Keep fingers and cables out of the upper half of a chain drive; a separate guard closes the lower half. 120 a year.

Datum: the gearmotor's axis at the front of its mounting plate. X runs along the axis, Y toward the driven shaft, Z up.
- The chain runs at X 32, from a small sprocket at Y 0 to one at Y 317, where it reaches 53 mm from the shaft's centre.
- The mounting plate fills X 0 to 8 and ends at Y 80. It has M5 threads at Y 68, Z 14 and 40. Its side leg is at Y -68; from X 55 it rounds off, at a radius of 23 mm, into a foot at X 70 to 78. The foot is screwed to a 10 mm pad on the frame wall, which starts at Y -90 in the middle of the slide. The mount ends at Z 52, the pad at Z 55. The reducer, 90 mm square, is at X below 0.
- A frame wall stands at X 88.
- A fixed 50 mm tube round the driven shaft enters from the X-negative side.

Mount and guard slide ±5 mm along Y to tension the chain. Room above ends at Z 85.

The mount and the frame wall already close two sides, so the guard is only a front, a top and an end. It is 1.5 mm DC01 with two bends, powder coated yellow.

The top lies at Z 58, nearly 4 mm above the chain on the large sprocket. It stops at X 85, 3 mm short of the wall, so the guard slides freely. The end wall at Y 383 keeps about 7 mm from the chain even at the end of the slide.

The front laps 24 mm over the mounting plate, where two M5 screws hold it, and starts 11 mm clear of the reducer. A tongue of the top runs back over the mount's leg to Y -96 and covers the small sprocket. It reaches X 85 like the rest of the top, and the 3 mm left along the wall keep fingers out. If it stopped at X 79, it would leave a 9 mm slot there, about 40 mm from the chain, where ISO 13857 asks for 80 mm. If it stopped at the leg, the leg's round corner would leave a hole that passes a 14 mm finger. The tongue passes 1.5 mm above the pad and still laps it by 1 mm at the far end of the slide. A 4 mm weld along the pad's top would come within 0.4 mm of the tongue, so the frame's designer is asked to leave the first 15 mm of that edge, from the end nearest the sprocket, unwelded.

The tube stands still while the guard moves, so the front has half of a slot 51 mm high and 61 mm long. The lower edge stops 0.5 mm above the axis, so the two guards never clash. As drawn the slot does not keep fingers out: at each end of the slide it leaves a gap of 10.5 mm beside the tube, about 25 mm from the chain, where ISO 13857 asks for 100 mm. The tube must get a ring on its end, 80 mm across, at X 1 to 2.5. Just behind the front, it reaches 40 mm from the tube's centre and the slot at most 35.5 mm, so it covers the gap at every setting, and the guard still comes off toward X-negative.

The part in CadQuery (millimetres):

```python
"""Upper guard."""

import cadquery as cq

CLEAR = {3: 3.4, 4: 4.5, 5: 5.5, 6: 6.6, 8: 9, 10: 11, 12: 13.5}  # ISO 273 clearance holes
MEMBER_T = 4
STRAND_X = 485
BEAM_GAP = 50
MOTOR_Y = -317.3
MOTOR_FACE = 368
MOUNT_FREE = 80
TONGUE_END = 96  # behind the motor's axis: 1 past the edge of the pad at the far end of the slide
MOUNT_SLIDE = 10
GUARD_T, GUARD_HALF, GUARD_END, GUARD_SCREWS = 1.5, 58, 66, [(68, z) for z in (-40, -14, 14, 40)]
TUBE_D = 50

INNER_CHEEK_X = STRAND_X - BEAM_GAP / 2
CHEEK_DEPTH = INNER_CHEEK_X - MEMBER_T - MOTOR_FACE


def fold(sheet, outside, inside):
    """Round both sides of a bend in folded sheet, given a point on each of its edges."""
    return (
        sheet.edges(cq.selectors.NearestToPointSelector(outside)).fillet(2 * GUARD_T)
        .edges(cq.selectors.NearestToPointSelector(inside)).fillet(GUARD_T)
    )


# The upper half of the box round the drive chain; the mount and the frame wall close it.
# It slides with the mount, so the fixed tube enters by a slot.
# Origin on the gearmotor's axis, at the front of the mounting plate.
start, end, far = MOUNT_FREE - 24, GUARD_END - MOTOR_Y, CHEEK_DEPTH - 3
length = end - 4 - start

shell = (
    cq.Workplane("XZ", origin=(0, start, 0))
    .polyline([
        (-GUARD_T, 0.5),
        (-GUARD_T, GUARD_HALF),
        (far, GUARD_HALF),
        (far, GUARD_HALF - GUARD_T),
        (0, GUARD_HALF - GUARD_T),
        (0, 0.5),
    ])
    .close()
    .extrude(-length)
)
middle = start + length / 2
shell = fold(shell, (-GUARD_T, middle, GUARD_HALF), (0, middle, GUARD_HALF - GUARD_T))

height = GUARD_HALF - 6.5
end_wall = (
    cq.Workplane("XY", origin=(0, 0, 0.5))
    .polyline([
        (far - 4, end),
        (-GUARD_T, end),
        (-GUARD_T, end - 10),
        (0, end - 10),
        (0, end - GUARD_T),
        (far - 4, end - GUARD_T),
    ])
    .close()
    .extrude(height)
)
middle = 0.5 + height / 2
end_wall = fold(end_wall, (-GUARD_T, end, middle), (0, end - GUARD_T, middle))

tongue = (
    cq.Workplane("XY")
    .box(far - 4, start + TONGUE_END, GUARD_T, centered=False)
    .translate((4, -TONGUE_END, GUARD_HALF - GUARD_T))
)

tube_slot = (
    cq.Workplane("YZ", origin=(0, -MOTOR_Y, 0))
    .slot2D(MOUNT_SLIDE + TUBE_D + 1, TUBE_D + 1)
    .extrude(-GUARD_T)
)
screw_holes = (
    cq.Workplane("YZ")
    .pushPoints(GUARD_SCREWS[2:])
    .circle(CLEAR[5] / 2)
    .extrude(GUARD_T, both=True)
)

result = shell.union(end_wall).union(tongue).cut(tube_slot).cut(screw_holes)
```
